The gearhead of a track motor has an 8 mm shaft with a 3 mm key, 9.5 mm long. Put a 38-tooth, module 1.5 gear on it, to drive a 52-tooth wheel at 67.5 mm centres.

Count from the collar on the gearhead's shaft. The wheel's teeth lie at 1.5–9.5 mm. The greased case gives a 30.8 mm radius between 0.5 and 10.5 mm. Beyond that, a 19 mm bore leads to a 698 bearing that supports the end of the shaft; its inner ring starts at 13.5 mm.

The fitter closes the case last and cannot reach a screw in there, so the gear has to stay in place without one. Peak torque is 10.5 N m and the drive reverses constantly. We make 24 a year.

With no access for a screw, the gear is trapped instead. It is 13.2 mm long, 0.3 mm less than the distance from the shaft's collar to the bearing, and slides on over the key. A 14 mm hub meets the collar. At the other end a 10 mm nose reaches into the 19 mm bore and can touch only the bearing's inner ring. The 0.3 mm is end play: a gear of the full 13.5 mm would have none, and with the gear or the housing a tenth out, closing the case would press the bearing and the gearhead's shaft endways. The gear stays trapped, and even against the bearing its teeth end at 9.8 mm, 0.7 mm clear of the case.

The key sets the material. At 10.5 N m it pushes with 10.5 / 0.004 = 2.6 kN on a flank about 9.2 × 1.3 mm when the gear lies against the bearing, roughly 220 MPa, reversing. Hardened C45 carries that; aluminium would soon wear loose. The teeth are 8 mm wide and see only about 80 MPa at the root.

The outside diameter is 60 mm. Six 11 mm holes on a 16.5 mm radius lighten the disc and leave 4.6 mm of rim under the teeth. It is turned, drilled, hobbed and broached before hardening.

The model, in CadQuery:

```python
"""Drive pinion. Slides on the gearhead's key, between that shaft's collar and its outer bearing."""

import math
import cadquery as cq

SLIP = 0.03
OUTER_BEARING_Y = 137
END_Y = 134
MODULE = 1.5
BACKLASH = 0.12
GEAR_W = 8
PINION_TEETH = 38
TEETH_Y = END_Y - 1 - GEAR_W
MOTOR_FACE_Y = 119.5
MOTOR_SHAFT = 8
MOTOR_COLLAR = 4
PINION_PLAY = 0.3  # end play, so that closing the case doesn't press the bearing and the shaft endways


def polar(r, degrees):
    return r * math.cos(math.radians(degrees)), r * math.sin(math.radians(degrees))


def tooth_gap(module, teeth, tip_r, length, play=BACKLASH):
    """The gap between two involute teeth of 20 degrees, centred on +x."""
    pressure, r = math.radians(20), module * teeth / 2
    base, root, out = r * math.cos(pressure), r - 1.25 * module, tip_r + 0.3

    def involute(radius):
        a = math.acos(min(base / radius, 1))
        return math.tan(a) - a

    def half(radius):
        return math.degrees((math.pi * module / 2 + play) / (2 * r) - involute(r) + involute(radius))

    middle = (base + out) / 2
    return (
        cq.Workplane("XY")
        .moveTo(*polar(root, -half(base)))
        .lineTo(*polar(base, -half(base)))
        .threePointArc(polar(middle, -half(middle)), polar(out, -half(out)))
        .threePointArc((out, 0), polar(out, half(out)))
        .threePointArc(polar(middle, half(middle)), polar(base, half(base)))
        .lineTo(*polar(root, half(base)))
        .threePointArc((root, 0), polar(root, -half(base)))
        .close()
        .extrude(length)
    )


def gear_r(teeth):
    return MODULE * (teeth + 2) / 2


PINION_KEY, PINION_BORE_R = (3, 5.4), (MOTOR_SHAFT + SLIP) / 2  # DIN 6885: width, roof
PINION_Y = MOTOR_FACE_Y + MOTOR_COLLAR
PINION_L, PINION_TEETH_Z = OUTER_BEARING_Y - PINION_Y - PINION_PLAY, TEETH_Y - PINION_Y

rim = (
    cq.Workplane("XY", origin=(0, 0, PINION_TEETH_Z))
    .circle(gear_r(PINION_TEETH))
    .extrude(GEAR_W)
    .edges("%CIRCLE")
    .chamfer(0.3)
)
bore = cq.Workplane("XY").circle(PINION_BORE_R).extrude(PINION_L)
blank = (
    cq.Workplane("XY")
    .circle(7)
    .extrude(PINION_TEETH_Z)
    .union(rim)
    .union(cq.Workplane("XY").circle(5).extrude(PINION_L))
    .cut(bore)
    .edges("%CIRCLE")
    .edges(cq.selectors.RadiusNthSelector(0))
    .chamfer(0.3)
)

gap = tooth_gap(MODULE, PINION_TEETH, gear_r(PINION_TEETH), PINION_L).val()
gaps = (
    cq.Workplane("XY")
    .polarArray(0, 180 / PINION_TEETH, 360, PINION_TEETH)
    .eachpoint(lambda loc: gap.moved(loc))
)
keyway = cq.Workplane("XY").box(PINION_KEY[1], PINION_KEY[0], PINION_L, centered=(False, True, False))
holes = cq.Workplane("XY").polarArray(16.5, 30, 360, 6).circle(11 / 2).extrude(PINION_L)

result = blank.cut(gaps).cut(keyway).cut(holes)
```
